We need the soft lining of the two jaws that grip a phone by its long edges. The jaw is a plastic trough 37.8 mm wide and 5.4 deep from its rim, with inner corners of 6.9 mm radius. Heights count from the trough's floor toward the user. The jaw ends at 17.1, and its end walls are cut away where a phone passes. The phone's back lies at 4.4.

Bare phones are about 7.5 mm thick with side keys that stand slightly proud; phones in a case reach 12 mm. Both must be kept from falling forward. The springs press with 4 to 12 N, and when a phone stands upright, friction alone carries its 250 g. Fully open, the rims of the two jaws are 86 mm apart, and a phone 80 mm wide must still go in between the linings. Skin contact, indoor use, 400,000 a year.

Friction comes first: at 4 N from each side, 250 g needs a coefficient of about 0.3, which rubber gives on glass, metal and plastic. I mould it in EPDM, which ages well.

The body fills the trough. Across it runs a groove 7.9 mm wide and 1.5 deep for a bare phone's edge. In its floor a V, 5 mm wide and 1.4 deep, leaves room for the side keys.

In front of the groove a lip reaches 1.8 mm past the rim. Two of these leave 86 − 3.6 = 82.4 mm, enough for the 80 mm phone. The lip is cut back in the middle, which leaves an ear at each end. The ears are hollowed from behind up to a height of 16.6 mm, so a phone in a 12 mm case rests on the pad's rim with about 1.3 mm of ear over its face. Three shallow grooves run round the front.

The model, in CadQuery:

```python
"""Jaw pad. The jaw's rim is y = 0 and the trough's floor is z = 5.9, so each z here is 5.9 more than the height in the brief."""

import math

import cadquery as cq

SIDES = (1, -1)
CLAMP_W = 41
BACK_PAD_H = 10.3
JAW_R, JAW_FLAT_X, JAW_HIGH, JAW_WALL = 8.8, 12, 7.3, 1.9
JAW_BLOCK_H = 5.9
JAW_PAD_FRONT_H = 23.5
GROOVE_Y, GROOVE_H, GROOVE_W, GROOVE_V_DEPTH, GROOVE_V_W, GROOVE_V_H = 1.5, 14.05, 7.9, 1.4, 5, 14.8
LIP_Y, LIP_NOTCH_R, RIBS, RIB_GROOVE, RIB_H = -1.8, 1.3, 4, 0.9, 0.55
CASE_T, CASE_Y, LIP_RAMP = 12, -0.5, 1.2
RIB_TAPER = 35


def jaw_outline(z, r, rim_y):
    """The jaw seen from the front: a flat U with corners of radius r, cut off at rim_y."""
    centre_y = JAW_HIGH - JAW_R
    x, d = JAW_FLAT_X, r * math.sqrt(0.5)
    return (
        cq.Workplane("XY", origin=(0, 0, z))
        .moveTo(x + r, rim_y)
        .lineTo(x + r, centre_y)
        .threePointArc((x + d, centre_y + d), (x, centre_y + r))
        .lineTo(-x, centre_y + r)
        .threePointArc((-x - d, centre_y + d), (-x - r, centre_y))
        .lineTo(-x - r, rim_y)
        .close()
    )


def across(points):
    """A profile in y and z, extruded across the whole jaw."""
    return cq.Workplane("YZ").polyline(points).close().extrude(CLAMP_W, both=True)


def phone_groove():
    """Across the jaw: the seat of a bare phone's edge, with a V for its buttons."""
    half, y = GROOVE_W / 2, GROOVE_Y
    side = [(LIP_Y - 1, half + 2.2), (y - 1.4, half + 0.2), (y - 0.2, half), (y, half - 0.2), (y, GROOVE_V_W / 2)]
    return across(
        [(v, GROOVE_H + h) for v, h in side]
        + [(y + GROOVE_V_DEPTH, GROOVE_V_H + s * 0.3) for s in SIDES]
        + [(v, GROOVE_H - h) for v, h in side[::-1]]
    )


def case_seat():
    """A thicker phone rests on the pad's rim, which leans it back, behind the ears of the lip."""
    tip_h = BACK_PAD_H + CASE_T + 0.2
    return across([
        (CASE_Y / 2, GROOVE_H + GROOVE_W / 2),
        (CASE_Y, tip_h - LIP_RAMP),
        (LIP_Y, tip_h),
        (LIP_Y - 1, tip_h),
        (LIP_Y - 1, GROOVE_H + GROOVE_W / 2),
    ])


def tapered_jaw(r, rim_y, inset):
    """The jaw's outline from the pad's front down to the ribs' foot, where it is smaller by inset all round."""
    front = jaw_outline(JAW_PAD_FRONT_H, r, rim_y).val()
    foot = jaw_outline(JAW_PAD_FRONT_H - RIB_H, r - inset, rim_y + inset).val()
    return cq.Workplane(obj=cq.Solid.makeLoft([front, foot], True))


r = JAW_R - JAW_WALL
pad = jaw_outline(JAW_BLOCK_H, r, LIP_Y).extrude(JAW_PAD_FRONT_H - JAW_BLOCK_H)

# the lip that reaches over the phone's face
below_lip = (
    cq.Workplane("XY")
    .box(2 * CLAMP_W, JAW_R, GROOVE_H - JAW_BLOCK_H, centered=(True, False, False))
    .translate((0, -JAW_R, JAW_BLOCK_H))
)
lip_notch = jaw_outline(GROOVE_H, LIP_NOTCH_R, LIP_Y - 1).extrude(JAW_PAD_FRONT_H - GROOVE_H)
pad = pad.cut(below_lip).cut(lip_notch)

pad = pad.cut(phone_groove()).cut(case_seat())
pad = pad.cut(across([(LIP_Y, JAW_PAD_FRONT_H - 0.3), (LIP_Y + 0.3, JAW_PAD_FRONT_H), (LIP_Y, JAW_PAD_FRONT_H)]))

# grooves between the ribs
inset = RIB_H * math.tan(math.radians(RIB_TAPER))
for k in range(RIBS - 1, 0, -1):
    groove_r = LIP_NOTCH_R + k * (r - LIP_NOTCH_R) / RIBS
    outer = tapered_jaw(groove_r + RIB_GROOVE / 2, LIP_Y - 1, inset)
    inner = tapered_jaw(groove_r - RIB_GROOVE / 2, LIP_Y - 2, -inset)
    pad = pad.cut(outer.cut(inner))

result = pad
```
